This block anchors a gearbox against its own output torque. The gearbox has two 4 mm side plates whose inner faces are 58 mm apart, and the block sits between their tails, 172 mm from the output axis. A clutch limits the torque to 150 Nm, so the block sees up to 870 N, up or down.

Datum: the middle of its underside. Each side plate has a 6.6 mm hole, 19 mm up. Below lie a 3 mm packing plate, an 8 mm beam that is 25 mm wide, and the 3 mm hull floor. All three have 6.6 mm holes at 16 mm either side of the middle. The gearbox goes in complete, so the lower joint must be made from outside the hull and the side joints on the bench. Two per machine, 40 a year.

Everything is tightened from outside the block, so the threads belong in the block. I saw it from 6061-T6 flat bar, 58 × 20 × 27 mm, then drill and tap it in a jig. The 58 mm length sets the side plates apart, and the 20 mm width stands fully on the 25 mm beam.

There are four M6 threads: two from below at ±16 mm, 11 mm deep, and one in each end at 19 mm up, 14 mm deep. Each pair shares 870 N, or about 435 N a screw, which is light for M6.

The height comes from keeping the holes apart. The lower drillings reach 14 mm up, and the end threads begin at 16 mm, so 2 mm of metal is left between them. The program draws flat ends, but a 5 mm drill has a point 1.5 mm long, which would leave only 0.5 mm if it came on top. So I set the jig's stop for 14 mm to the drill's tip; the full bore then ends at 12.5 mm, and a bottoming tap cuts the 11 mm of thread. Above the end threads 5 mm remains.

The part in CadQuery (millimetres):

```python
"""Worm foot."""

import cadquery as cq

PITCH = {3: 0.5, 4: 0.7, 5: 0.8, 6: 1, 8: 1.25, 12: 1.5, 16: 1.5}  # M12 and M16 are gland threads to EN 60423
SHEET = 3  # hull sheet
AXLE_Z = 108
FLOOR_Z = 54
BEAM_T = 8
CASE_W = 58
CHEEK_END = -182
FOOT_L, FOOT_H, FOOT_TAPS, FOOT_SHIM_T = 20, 27, 16, 3
FOOT_Z = FLOOR_Z + SHEET + BEAM_T + FOOT_SHIM_T
FOOT_AT = (CHEEK_END + FOOT_L / 2, FOOT_Z - AXLE_Z + FOOT_H - 8)


def drilled(body, face, origin, places, d, depth):
    return body.faces(face).workplane(origin=origin).pushPoints(places).hole(d, depth)


def tapped(body, face, origin, places, d, depth):
    """Blind threads, drilled three pitches deeper."""
    body = drilled(body, face, origin, places, d, depth)
    return drilled(body, face, origin, places, round(d - PITCH[d], 1), depth + 3 * PITCH[d])


foot = cq.Workplane("XY").box(CASE_W, FOOT_L, FOOT_H, centered=(True, True, False))
foot = tapped(foot, "<Z", (0, 0, 0), [(s * FOOT_TAPS, 0) for s in (-1, 1)], 6, 11)
for side in ("<X", ">X"):
    foot = tapped(foot, side, (0, 0, FOOT_AT[1] + AXLE_Z - FOOT_Z), [(0, 0)], 6, 14)

result = foot
```
